- Holds a touch display module behind a kiosk's front panel, which leans back 42°.
- Module: 364 × 216 × 11, back edges rounded 1.5, 1.17 kg, without tapped holes. A case and sockets stand out of its back between x −150 and −66, y −75 and −15.
- Datum: middle of the module's back; y up the slope, z forward; mm.
- Fixing points: M4 threads at x ±204, y 82.5 and −72.5, with their seats at z 0.
- Ahead: the panel's back at z 13. A soft foam frame between it and the module must be squeezed from 3 to 2.
- Behind: a 28 mm post passes the middle, starting at z −4.
- The module must not drop or shift when the panel is carried upright.
- Dry, indoors. Make 1,000 a year.

With no threads in the module, I hold it by its rim. The frame is a flat ring lapping 14 mm behind the edge; its 336 by 188 window leaves the case and sockets free. The seats are level with the module's back, so tightening the four fixings brings the module to z 0 and squeezes the foam by its 1 mm.

Folded lips keep it from shifting. There is 0.4 mm of play on each side and 0.8 at the top, and the module stands on the two lowest lips, which carry 8.5 N on the slope. Their inner bends have a radius of 1.5, which the module's rounded back edges fit. The lips reach 9.5 forward, so they stop 3.5 short of the panel.

Galvanised sheet of 1.5 mm, laser-cut and folded, needs no tool and no coating, and leaves 2.5 mm to the post. Ears 30 high run out to the fixings at ±204. The side lips sit between the ears, and the upper and lower ones are 26 wide near the corners, so no two bends meet.

The model, in FreeCAD:

```python
"""Touch frame."""

import math

import FreeCAD as App
import Part
from FreeCAD import Vector

TOUCH_S = 242.5
TOUCH_BOX = (364, 216)
FIX_X = 204
TOUCH_ROWS = (325, 170)
SHEET, SHEET_R = 1.5, 1.5  # the thin steel and its bends
RIM_LAP, RIM_LIP, RIM_PLAY = 14, 9.5, 0.8  # the frame lies behind the module's rim, and its lips reach round it
RIM_TAB, RIM_EAR, RIM_RELIEF = (150, 176), 30, 3  # the lips at its corners, from and to; its ears on the fixing points
RAIL_L = 424
CLEAR = {2: 2.4, 3: 3.4, 4: 4.5, 5: 5.5, 6: 6.6, 8: 9, 10: 11}  # ISO 273 medium
SIDES = (-1, 1)


def rounded(points, radii):
    """The face within a polygon, each corner rounded to its radius; 0 leaves it sharp."""
    corners = []
    for k, (p, r) in enumerate(zip(points, radii)):
        a = (points[k - 1] - p).normalize()
        b = (points[(k + 1) % len(points)] - p).normalize()
        angle = a.getAngle(b) / 2
        reach = r / math.tan(angle)
        mid = p + (a + b).normalize() * (r / math.sin(angle) - r)
        corners.append((p + a * reach, mid, p + b * reach))
    edges = []
    for k, (start, mid, end) in enumerate(corners):
        edges.append(Part.LineSegment(corners[k - 1][2], start).toShape())
        if radii[k] > 0:
            edges.append(Part.Arc(start, mid, end).toShape())
    return Part.Face(Part.Wire(edges))


def folded(points, t=SHEET, r=SHEET_R):
    """The section of a folded sheet: one face follows the points, the metal lies to their left."""
    line = [Vector(*p) for p in points]
    ways = [(b - a).normalize() for a, b in zip(line, line[1:])]
    lefts = [Vector(-w.y, w.x, 0) for w in (ways[0], *ways, ways[-1])]
    other = [p + (a + b) * (t / (1 + a.dot(b))) for p, a, b in zip(line, lefts, lefts[1:])]
    left_turns = [a.cross(b).z > 0 for a, b in zip(ways, ways[1:])]
    line_radii = [0] + [r + t * left_turn for left_turn in left_turns] + [0]
    other_radii = [0] + [r + t * (not left_turn) for left_turn in left_turns] + [0]
    return rounded(line + other[::-1], line_radii + other_radii[::-1])


box = TOUCH_BOX
middle = TOUCH_S
rows = TOUCH_ROWS

half, low, high, relief = (box[0] + RIM_PLAY) / 2, -box[1] / 2, box[1] / 2 + RIM_PLAY, SHEET_R + 1
ears = [s - middle for s in rows]
stops = sorted(ears)
lips = [(a + RIM_EAR / 2 + RIM_RELIEF, b - RIM_EAR / 2 - RIM_RELIEF) for a, b in zip(stops, stops[1:]) if b - a > 2 * RIM_EAR]

right = [(half - relief, low + relief)]
for y in stops:
    right += [
        (half - relief, y - RIM_EAR / 2),
        (RAIL_L / 2, y - RIM_EAR / 2),
        (RAIL_L / 2, y + RIM_EAR / 2),
        (half - relief, y + RIM_EAR / 2),
    ]
right.append((half - relief, high - relief))
outline = [Vector(x, y, 0) for x, y in right] + [Vector(-x, y, 0) for x, y in reversed(right)]
frame = rounded(outline, [3 if abs(v.x) > half else 1 for v in outline]).extrude(Vector(0, 0, -SHEET))

folds = []
for y0, y1 in lips:
    section = folded([(-half - SHEET, RIM_LIP), (-half - SHEET, -SHEET), (half + SHEET, -SHEET), (half + SHEET, RIM_LIP)])
    section.Placement = App.Placement(Vector(0, y0, 0), App.Rotation(Vector(1, 0, 0), 90))
    folds.append(section.extrude(Vector(0, y1 - y0, 0)))
for x in (RIM_TAB[0], -RIM_TAB[1]):
    section = folded([(low - SHEET, RIM_LIP), (low - SHEET, -SHEET), (high + SHEET, -SHEET), (high + SHEET, RIM_LIP)])
    section.Placement = App.Placement(Vector(x, 0, 0), App.Rotation(Vector(1, 1, 1), 120))
    folds.append(section.extrude(Vector(RIM_TAB[1] - RIM_TAB[0], 0, 0)))
frame = frame.multiFuse(folds).removeSplitter()

wx, wy = [size / 2 - RIM_LAP for size in box]
window = rounded([Vector(-wx, -wy, 0), Vector(wx, -wy, 0), Vector(wx, wy, 0), Vector(-wx, wy, 0)], [10] * 4)
frame = frame.cut(window.extrude(Vector(0, 0, -SHEET)))
for side in SIDES:
    for y in ears:
        frame = frame.cut(Part.makeCylinder(CLEAR[4] / 2, SHEET, Vector(side * FIX_X, y, -SHEET)))

result = frame.removeSplitter()
Part.show(result)
```
